This frame carries the drives for the left half of a robot's face, inside the head. Millimetres from the neck's centre: x left, y back, z up.

It stands on a plate at z 49, with 2.9 tapping screws from below at (24, −44) and (62, −6). Lids sweep a radius of 38 round the eye's centre (67, −66, 103). Their common pin runs along x in a 6 × 8 bush at x 4.3 to 12.3. The eye's carrier tilts 30° each way about the same pin; its rear end sweeps a radius of 44.4 behind the lids, from 27° below level to 47° above, at x 26 to 75.5.

Servos (case 23 × 12, lugs 28 apart), as lug seat x, shaft y, z:
- upper lid 30.3, −5.4, 115.9
- lower lid 30.3, −7, 83.8
- eye tilt 40.6, −26.2, 150.5
- brow 40.6, −30, 172
- ear 91.4, 15, 108

The ear's faces outward, body down; the others face the nose, bodies rearward. Rods push with 10 N.

The face is screwed on from behind, along y, with the screw heads bearing at (78, −46, 57) and (110, 8, 140); its bosses end at y −50 and 0. The skull cap meets the frame at (88.5, 44, 70), and its screw comes from behind too. Stay left of x 0. Two a year.

Rod lengths only work if the eye's pin and the servo shafts keep their distances. One printed piece fixes them all, where separate brackets would each add an error. Resin suits the small bores, and two a year pay for no mould.

A 4 mm floor lies on the plate. From it rise 6 mm walls at the given seats, each with a window of 23.4 × 12.4 mm and two 1.7 mm pilot holes for the lug screws.

The bush is bonded into an 11 mm post, which leaves 2.5 mm of wall round it. An arm close to the head's middle reaches forward to that post, past the nose side of the lids.

The outer wall carries the ear servo and branches to the temple screw and the skull cap's boss. The 2.9 screws that bite in the frame get 2.3 mm holes; those that pass on into the face get 3.2 mm.

The model, in CadQuery:

```python
"""Left eye frame."""

from math import cos, radians, sin
import cadquery as cq


def polar(r, angle):
    return r * cos(radians(angle)), r * sin(radians(angle))


HEAD_PLATE_Z = 46
EYE = (67, -66, 103)
BROW_PIVOT = (-30, 172)
EAR = (131, 15, 108)
SERVO_TABS = (-8.5, 19.5)
SERVO_SEAT = -9
HORN = (0.6, 5.6)
ROD_LENGTH = 62
CARRIER_U = (36, 41)
POST_U = (54.6, 62.8)
BUSH_D = 6
EYE_RODS = {"upper lid": (12, 102, 51.3), "lower lid": (-18, -108, 51.3), "eye tilt": (50, -40, 41)}
FRAME_Z = HEAD_PLATE_Z + 3
FRAME_SCREWS, FACE_SCREW, TEMPLE_SCREW, SKULL_SCREW = [(24, -44), (62, -6)], (78, -46, 57), (110, 8, 140), (88.5, 44, 70)


def block(x0, x1, y0, y1, z0, z1):
    return cq.Workplane("XY", origin=(x0, y0, z0)).box(x1 - x0, y1 - y0, z1 - z0, centered=False)


def wall(points, start, end):
    """Extrudes an outline, drawn in y, z, along x."""
    return cq.Workplane("YZ", origin=(start, 0, 0)).polyline(points).close().extrude(end - start)


def servo_seat(plane):
    """The window and the pilot holes for a servo in the wall under its tabs."""
    return (
        cq.Workplane(plane)
        .workplane(offset=-SERVO_SEAT)
        .moveTo(5.5, 0)
        .rect(23.4, 12.4)
        .pushPoints([(x, 0) for x in SERVO_TABS])
        .circle(1.7 / 2)
        .extrude(6)
    )


def eye_servo(name):
    """A servo of the left eye; its output points to the nose."""
    way, _, face = EYE_RODS[name]
    dy, dz = polar(ROD_LENGTH, way)
    return cq.Plane((EYE[0] + HORN[1] - face, EYE[1] + dy, EYE[2] + dz), (0, 1, 0), (1, 0, 0))


BROW_SERVO = cq.Plane((EYE[0] + HORN[1] - CARRIER_U[1], *BROW_PIVOT), (0, 1, 0), (1, 0, 0))
EAR_SERVO = cq.Plane((100.4, *EAR[1:]), (0, 0, -1), (-1, 0, 0))


def make_eye_frame():
    x, y, z = EYE
    lids, tilt = (x - EYE_RODS[name][2] + HORN[1] - SERVO_SEAT for name in ("upper lid", "eye tilt"))
    ear = EAR_SERVO.origin.x + SERVO_SEAT
    temple, _, top = TEMPLE_SCREW
    post = x - POST_U[1]

    # base plate
    frame = (
        cq.Workplane("XY", origin=(0, 0, FRAME_Z))
        .polyline([(1, -50), (88, -50), (ear, -30), (ear, 28), (1, 28)])
        .close()
        .extrude(4)
        .edges("|Z")
        .fillet(2)
    )

    # arm and post of the eye
    arm = (
        wall([(y, z - 4), (y + 28, z - 4), (y + 26, FRAME_Z + 2), (y + 42, FRAME_Z + 2), (y + 40, z + 4), (y, z + 4)], 1, post + 4.5)
        .edges("|X")
        .edges(">Z")
        .edges(">Y")
        .fillet(4)
        .cut(block(0.5, post, y - 6, y + 6, z - 6, z + 6))
    )
    frame = frame.union(arm)
    frame = frame.union(cq.Workplane("YZ", origin=(post, y, z)).circle(11 / 2).extrude(POST_U[1] - POST_U[0]))

    # walls of the lid, tilt and brow servos
    frame = frame.union(block(lids, lids + 6, y + 46, y + 87, FRAME_Z + 2, z + 22))
    frame = frame.union(block(lids + 3, tilt + 6, y + 62, y + 87, z + 21, z + 27))
    frame = frame.union(
        wall([(y + 62, z + 22), (y + 87, z + 22), (y + 66, z + 79), (y + 22, z + 79), (y + 27, z + 39.5), (y + 46, z + 36)], tilt, tilt + 6)
        .edges("|X")
        .edges(">Z")
        .fillet(5)
    )

    # wall of the ear servo
    frame = frame.union(
        wall(
            [(-2, FRAME_Z + 2), (28, FRAME_Z + 2), (28, 60), (SKULL_SCREW[1], 64), (SKULL_SCREW[1], 76), (26, 84), (26, 123), (4, 123)],
            ear - 6,
            ear,
        )
        .edges("|X")
        .edges(">Z")
        .fillet(4)
    )

    # screw bosses
    frame = frame.union(cq.Workplane("XZ", origin=SKULL_SCREW).circle(9 / 2).extrude(12))
    frame = frame.union(
        block(FACE_SCREW[0] - 7, FACE_SCREW[0] + 8, FACE_SCREW[1] - 4, FACE_SCREW[1] + 8, FRAME_Z, FACE_SCREW[2] + 6)
    )
    frame = frame.union(
        cq.Workplane("XZ")
        .polyline([
            (ear - 6, 90), (ear, 90), (ear, 119), (temple - 7, top - 7),
            (temple + 5, top - 7), (temple + 5, top + 6), (temple - 10, top + 6), (ear - 6, 128),
        ])
        .close()
        .extrude(-TEMPLE_SCREW[1])
    )
    screws = cq.Workplane("XY", origin=(0, 0, FRAME_Z)).pushPoints(FRAME_SCREWS)
    frame = frame.union(screws.circle(8 / 2).extrude(10))

    # servo seats
    for plane in (*(eye_servo(name) for name in EYE_RODS), BROW_SERVO, EAR_SERVO):
        frame = frame.cut(servo_seat(plane))

    # bush and screw holes
    frame = frame.cut(cq.Workplane("YZ", origin=(0, y, z)).circle((BUSH_D + 0.05) / 2).extrude(20))
    frame = frame.cut(
        cq.Workplane("XY", origin=(0, 0, FRAME_Z)).pushPoints(FRAME_SCREWS).circle(2.3 / 2).extrude(10)
    )
    for p in (FACE_SCREW, TEMPLE_SCREW):
        frame = frame.cut(cq.Workplane("XZ", origin=p).circle(3.2 / 2).extrude(8))
    frame = frame.cut(cq.Workplane("XZ", origin=FACE_SCREW).circle(6.4 / 2).extrude(-8))
    return frame.cut(cq.Workplane("XZ", origin=SKULL_SCREW).circle(2.3 / 2).extrude(10))


result = make_eye_frame()
```
